Please design a stiffener for the corners of a cabinet's front flange, where two 0.6 mm steel flanges meet on a 45 degree seam. A door hinge is riveted near the corner and pulls the flange forward there.

Datum: the centre of a 5 mm hole on the seam, which must stay open for a bumper stem. Measured outward from it, along both flanges alike:
- The flat rear face of each flange runs from -9.8 to +13.8 mm, between two bends.
- The hinge's end rivet, 3.2 mm in diameter, is 7.5 mm outward and 23.5 mm along the upright flange, away from the corner.
- The house wall is 7.4 mm behind the flange's rear face.

The rivet pulls with 93 N, square to the flange, when somebody leans on the open door. The air is damp. One piece must fit all four corners, hinged or not: 80,000 a year.

The load has to pass from the upright flange round the corner into the level one, so the plate is an L. Its legs are 50 mm long and 22 mm wide, which leaves 0.8 mm to the bends on each side.

Thickness follows from the rivet's pull. The rivet sits 14.5 mm beyond the inner corner, so the leg sees 93 x 14.5 = 1,350 Nmm. At 2 mm its section modulus is 22 x 2² / 6 = 14.7 mm³, and the stress is 92 MPa. At 0.6 mm it would be about 1,000 MPa.

S235 steel is enough and welds to the flanges. The plate is pierced, blanked and tumbled, then coated together with the box. Its corners are rounded to 2 mm, the inner one included.

There are two 3.5 mm rivet holes, mirrored about the diagonal. With them the same plate serves the upper and the lower hinge corner, simply turned.

The model, in CadQuery:

```python
"""Corner plate."""

import cadquery as cq

OPEN_W, OPEN_H = 345, 593
FLANGE = 26
CORNER_LEG, CORNER_W, CORNER_T, CORNER_R = 50, 22, 2, 2  # plates behind the mitres, which take the door's moment
DOOR_W = 403
PIN_OFFSET = 3.5
HINGE_X = DOOR_W / 2 + PIN_OFFSET
LEAF_INSET, LEAF_RIVETS = 14, (-284, -142, 0, 142, 284)  # blind rivets through the flange
RIVET_HOLE = 3.5
BUMPER_INSET = 15
BUMPER_HOLE = 5
BUMPER_X, BUMPER_Y = OPEN_W / 2 + FLANGE - BUMPER_INSET, OPEN_H / 2 + FLANGE - BUMPER_INSET
FLANGE_HOLES = [(HINGE_X - LEAF_INSET, y) for y in LEAF_RIVETS]
CORNER_HOLE = (FLANGE_HOLES[-1][0] - BUMPER_X, FLANGE_HOLES[-1][1] - BUMPER_Y)  # for the hinge's end rivets


def corner_outline():
    """An L about the bumper's hole, its legs in the middle of the flanges."""
    out = BUMPER_INSET - (FLANGE - CORNER_W) / 2
    inner, tip = out - CORNER_W, out - CORNER_LEG
    return [(out, out), (tip, out), (tip, inner), (inner, inner), (inner, tip), (out, tip)]


plate = (
    cq.Workplane("XY")
    .polyline(corner_outline())
    .close()
    .extrude(CORNER_T)
    .edges("|Z")
    .fillet(CORNER_R)
    .faces(">Z")
    .workplane(origin=(0, 0, 0))
    .hole(BUMPER_HOLE)
    .pushPoints([CORNER_HOLE, CORNER_HOLE[::-1]])
    .hole(RIVET_HOLE)
)

result = plate
```
